- A false floor inside a sheet-steel hopper. The hopper's own rear floor drops only 46 mm over 85 mm, and small parts stay lying on it.
- Datum: throat of the hopper, inner face of its rear wall, mid-width.
- Rear wall: its inner face is 85 mm behind the throat at the top. The rim is 131 mm above the throat.
- Side walls: inner faces 85 mm apart at the throat, opening at 45 degrees to 177 mm apart 46 mm higher, then upright.
- The piece is welded to both sides and the rear wall, from inside.
- Load: 3 kg of parts, 30 N, all on this piece.
- The hopper should lose as little volume as possible and must run empty.
- 120 a year.

Slope is the main choice. Steeper empties better, but a plate at 57° would already reach the rim (131 over 85 mm). I take 55°, which ends about 10 mm below it. The valleys along the 45° side walls then slope 39°; whether every part runs there needs a test.

A flat laser-cut sheet does the job, with no bends. It is 1.5 mm DC01, like the walls, so they weld well together. It is about 147 mm long, 84.7 mm wide at the foot and 176.6 mm wide from 56 mm upward, which follows the side walls with 0.2 mm for the weld.

Held at both sides, it sees 30 × 177 / 8 = 664 N mm over a section of 55 mm³, or 12 MPa. No ribs are needed.

CAD program (FreeCAD, mm):

```python
"""Hopper slide. Lies in its own XY plane, with its foot on the x axis; its sides follow the hopper's.
z = 0 is its underside; the parts run on the face at z = -SHEET_T.
The hopper's own y (forward) and z (up) are the machine's: the brief's datum lies at y = -13.5, z = 184."""

import math
import FreeCAD as App
import Part
from FreeCAD import Vector

SHEET_T = 1.5
HOPPER_W = 180
HOPPER_Y = (-100, 55)
HOPPER_KNEE = 230
SPOUT_W = 88
SPOUT_Y = -15
SPOUT_TOP = 184
SLIDE_SLOPE = 55  # a plate inside covers the shallow rear floor, so that the hopper runs empty
WELD_GAP = 0.2
SIDE_WALL = ((HOPPER_W - SHEET_T) / 2, (SPOUT_W - SHEET_T) / 2)


def polar(radius, degrees):
    return radius * math.cos(math.radians(degrees)), radius * math.sin(math.radians(degrees))


HOPPER_SLOPE = math.degrees(math.atan2(HOPPER_KNEE - SPOUT_TOP, (HOPPER_W - SPOUT_W) / 2))


def slide_foot():
    """Where the slide's underside lies on the rear wall's lower bend: y, z."""
    turn = math.atan2(SPOUT_Y - HOPPER_Y[0], HOPPER_KNEE - SPOUT_TOP)
    y, z = polar(2 * SHEET_T, 90 - SLIDE_SLOPE)
    return SPOUT_Y - SHEET_T + y, SPOUT_TOP - 1.5 * SHEET_T * math.tan(turn / 2) + z


(y, z), (run, rise), tan = slide_foot(), polar(1, SLIDE_SLOPE), math.tan(math.radians(HOPPER_SLOPE))
wide = HOPPER_W / 2 - SHEET_T - WELD_GAP
narrow = SIDE_WALL[1] + (z - SPOUT_TOP) / tan - SHEET_T / 2 / math.sin(math.radians(HOPPER_SLOPE)) - WELD_GAP
half = [(narrow, 0), (wide, (wide - narrow) * tan / rise), (wide, (y - HOPPER_Y[0] - SHEET_T) / run)]
corners = [Vector(cx, cy, -SHEET_T) for cx, cy in half + [(-cx, cy) for cx, cy in half[::-1]]]
slide = Part.Face(Part.makePolygon(corners + corners[:1])).extrude(Vector(0, 0, SHEET_T))

bends = [
    e for e in slide.Edges
    if abs(abs(e.CenterOfMass.x) - wide) < 1e-3 and abs(e.CenterOfMass.y - half[1][1]) < 1e-3
]
slide = slide.makeFillet(2 * SHEET_T, bends)

result = slide
Part.show(result)
```
